This spring lies between a steel disc and a plastic tool fork and squeezes the fork's two arms round a tool holder, because plastic alone would relax. With the tool's axis and the disc's top as datum, the fork's underside leaves 5.1 mm of height, a round heel of 11 mm radius stands 47 mm behind the axis, two horns 21 mm behind it and 26 mm to each side support the spring while the fork is empty, and each arm offers a pad 15 mm ahead and 35 mm to the side, 8.5 to 11.5 mm up, under a limit of 20 mm. Each arm needs about 66 N when a seated tool spreads it by 0.7 mm and may see 115 N at 2.1 mm as a tool passes, in coolant and chips, over a million tool changes shared by 21 forks; 10,500 springs are needed a year.

One wire serves both arms, so they are squeezed alike. Its bow has an inside radius of 12 mm and passes round the heel with 1 mm to spare. Two legs, 45 mm long and splayed by 26° in the empty fork, run out past the horns. From there two fingers pass under the arms and turn up behind the pads, ending 19.5 mm above the disc.

The model shows the free spring, which is bent further than it lies in the empty fork, where it only touches the pads. Made to that fitted shape it would fail to grip: its rate is (115 − 66) / (2.1 − 0.7) = 35 N/mm, so a seated tool would get 35 × 0.7 = 25 N instead of 66 N. So each finger of the free spring stands 66 / 35 − 0.7 = 1.2 mm further in at the pad. The pads lie 62 mm ahead of the bow's centre, so the bow is bent 2.2° further, 1.1° to each side: 62 × sin 1.1° = 1.2 mm. The legs are spread by hand to go over the horns and pads.

The wire is 5 mm thick and just fits the 5.1 mm under the fork. The highest nominal stress is at the bow's crown, 77 mm behind the pads: 115 × 77 / 12.3 = 720 N/mm², which spring steel can repeat. A 4 mm wire would already see 810 N/mm² from the seated tool's 66 N.

The wire is bent cold and coated with black zinc flake. Unlike electroplated zinc, that brings no hydrogen into the hard wire, and its curing heat also relieves the bends. Grip and life are still to be tested.

The model, in CadQuery:

```python
"""Fork spring. Spring wire that presses both noses into the holder's groove, whatever the plastic has relaxed.
Drawn free, as it is made; in the empty fork the horns hold its legs further apart."""

from math import cos, radians, sin
import cadquery as cq


def polar(radius, angle, centre=(0, 0)):
    return (centre[0] + radius * cos(radians(angle)), centre[1] + radius * sin(radians(angle)))


FORK_SCREWS = [(-77, 0), (-47, 0)]

SPRING_WIRE, SPRING_BOW_R, SPRING_BEND_R, SPRING_END, SPRING_CHAMFER = 5, 14.5, 10, 7, 1
SPRING_LEG, SPRING_FINGER = (45, 26), (15, 9)  # length, and angle in the empty fork
SPRING_SET = 2.2  # the free spring's bow is bent so many degrees further, half to each side

CROWN = (FORK_SCREWS[1][0] - SPRING_BOW_R, FORK_SCREWS[1][1])


def spring_line():
    """One half of the wire's middle line, from the crown of its bow."""
    (leg, leg_angle), (finger, finger_angle) = SPRING_LEG, SPRING_FINGER
    leg_angle, finger_angle = leg_angle - SPRING_SET / 2, finger_angle - SPRING_SET / 2
    bow_middle = polar(SPRING_BOW_R, (180 + leg_angle + 90) / 2, FORK_SCREWS[1])
    bow = polar(SPRING_BOW_R, leg_angle + 90, FORK_SCREWS[1])
    side = polar(leg, leg_angle, bow)
    elbow_centre = polar(SPRING_BOW_R, leg_angle - 90, side)
    elbow = polar(SPRING_BOW_R, finger_angle + 90, elbow_centre)
    reach = polar(finger, finger_angle, elbow)
    rise = polar(SPRING_BEND_R, finger_angle, reach)
    return (
        cq.Workplane("XY", origin=(0, 0, SPRING_WIRE / 2))
        .moveTo(*CROWN)
        .threePointArc(bow_middle, bow)
        .lineTo(*side)
        .tangentArcPoint(elbow, relative=False)
        .lineTo(*reach)
        .tangentArcPoint((*rise, SPRING_BEND_R), relative=False)
        .wire()
    )


path = spring_line()
spring = (
    cq.Workplane("ZX", origin=(*CROWN, SPRING_WIRE / 2))
    .circle(SPRING_WIRE / 2)
    .sweep(path)
    .faces(">Z")
    .workplane(centerOption="CenterOfMass")
    .circle(SPRING_WIRE / 2)
    .extrude(SPRING_END)
    .faces(">Z")
    .edges()
    .chamfer(SPRING_CHAMFER)
)

result = spring.mirror("XZ", union=True)
```
